Water and dust must not pass between a door latch and the door's edge panel.

- Datum: catch shaft's axis in the latch's outer face, z outward. The panel lies on that face, z = 0.
- The latch's side wall runs through (39.5, 19.5), (15, 24.5), (-28.5, 24.5), (-38.5, 5), (-26, -16), (-13, -23.5) and (33, -23.5), with rounded corners. Seal along all of it.
- On the last stretch, the front wall, a mouth for the striker is open from x = 5 to 27 and from the face down to z = -25.5. The seal must pass below it. The wall there reaches z = -36.5 from about x = 4 on; towards x = -13 its lower edge slants up to z = -14.
- The wall is partly plated steel edge and partly nylon.
- It must go on by hand, last of all, and stay on in a wet door.
- 200,000 a year.

A soft, even section that follows corners by hand points to foam strip with an adhesive back. It is die-cut flat from 3 mm sheet, so one cut gives the whole shape, including the dip, and no mould is needed.

The strip is 4.2 mm wide and stands 1.3 mm above the latch's face. The panel presses it flush, which squeezes it by 1.3/4.2 = 31%. That holds only where the strip stands above the face. The last 47 mm or so, in the dip, lie out of this panel's reach and can seal only across their 3 mm thickness, against whatever part of the door faces the front wall. For the same 31% that part must stand 0.69 x 3 = 2.1 mm off the wall. The gap is not given, so measure it in the door before the strip is cut; if it differs, the sheet must be gap/0.69 thick.

It follows about 180 mm of wall. On the front wall it swings down past the mouth's upper side and runs below it between z = -28.5 and -32.7. That is 3 mm under the mouth's floor and 3.8 mm inside the wall's lower edge. On the way down it is tighter: the strip passes only 0.4 mm inside the wall's slanting edge, but has 2.5 mm to spare on the mouth's side, so any error in laying it should go towards the mouth. The bends of the dip are rounded in the cut shape, so the strip lies flat on the wall without folds.

The part in CadQuery (millimetres):

```python
"""Seal."""

import math

import cadquery as cq

FRONT_Y = -23.5
RIM_START, RIM = (39.5, 19.5), [(15, 24.5, 40), (-28.5, 24.5, 7), (-38.5, 5, 4), (-26, -16, 8), (-13, FRONT_Y, 8)]
SEAL_T, SEAL_W, SEAL_TOP, SEAL_LOW, SEAL_END = 3, 4.2, 1.3, -28.5, 33  # the door's panel squeezes it to the face, by 31%
SEAL_OVER = [(-15, SEAL_TOP, 5), (3.5, SEAL_LOW, 7)]  # x and z: the dip's upper and lower edge
SEAL_UNDER = [(-17.5, SEAL_TOP - SEAL_W, 2), (1, SEAL_LOW - SEAL_W, 11)]


def outline(corners, out=0):
    """An open line through the corners, rounded where they have a radius, and moved out to its right."""
    points = [cq.Vector(*c[:2]) for c in corners]
    ways = [(b - a).normalized() for a, b in zip(points, points[1:])]
    reach = [0.0] * len(corners)  # from a corner to the ends of its arc
    for i in range(1, len(corners) - 1):
        if len(corners[i]) == 3:
            reach[i] = corners[i][2] * math.tan(ways[i - 1].getAngle(ways[i]) / 2)

    path = cq.Workplane("XY")
    for i, way in enumerate(ways):
        side = way.cross(cq.Vector(0, 0, 1)) * out
        start = points[i] + way * reach[i] + side
        end = points[i + 1] - way * reach[i + 1] + side
        if i == 0:
            path = path.moveTo(start.x, start.y)
        elif reach[i]:
            path = path.tangentArcPoint(start, relative=False)
        path = path.lineTo(end.x, end.y)
    return path


def seal_line():
    """The middle of the seal's thickness, round the rim to its end under the mouth."""
    return outline([RIM_START, *RIM, (SEAL_END, FRONT_Y)], SEAL_T / 2).wire().val()


def seal_strip():
    """The seal as it is cut, flat: x runs along it, and equals the latch's x on the front wall."""
    start = SEAL_END - seal_line().Length()
    return [(start, SEAL_TOP - SEAL_W), *SEAL_UNDER, (SEAL_END, SEAL_LOW - SEAL_W), (SEAL_END, SEAL_LOW), *SEAL_OVER[::-1], (start, SEAL_TOP)]


line, count = seal_line(), 120
strip = cq.Face.makeFromWires(outline(seal_strip()).close().val())
sections = []
for step in range(count + 1):
    x = SEAL_END - line.Length() * min(max(1 - step / count, 0.0001), 0.9999)
    cut = strip.intersect(cq.Edge.makeLine(cq.Vector(x, -50, 0), cq.Vector(x, 50, 0)))
    levels = [v.Y for v in cut.Vertices()]
    low, high = min(levels), max(levels)
    plane = cq.Plane(line.positionAt(step / count), (0, 0, 1), line.tangentAt(step / count))
    sections.append(cq.Workplane(plane).center((low + high) / 2, 0).rect(high - low, SEAL_T).val())

result = cq.Workplane(obj=cq.Solid.makeLoft(sections))
```
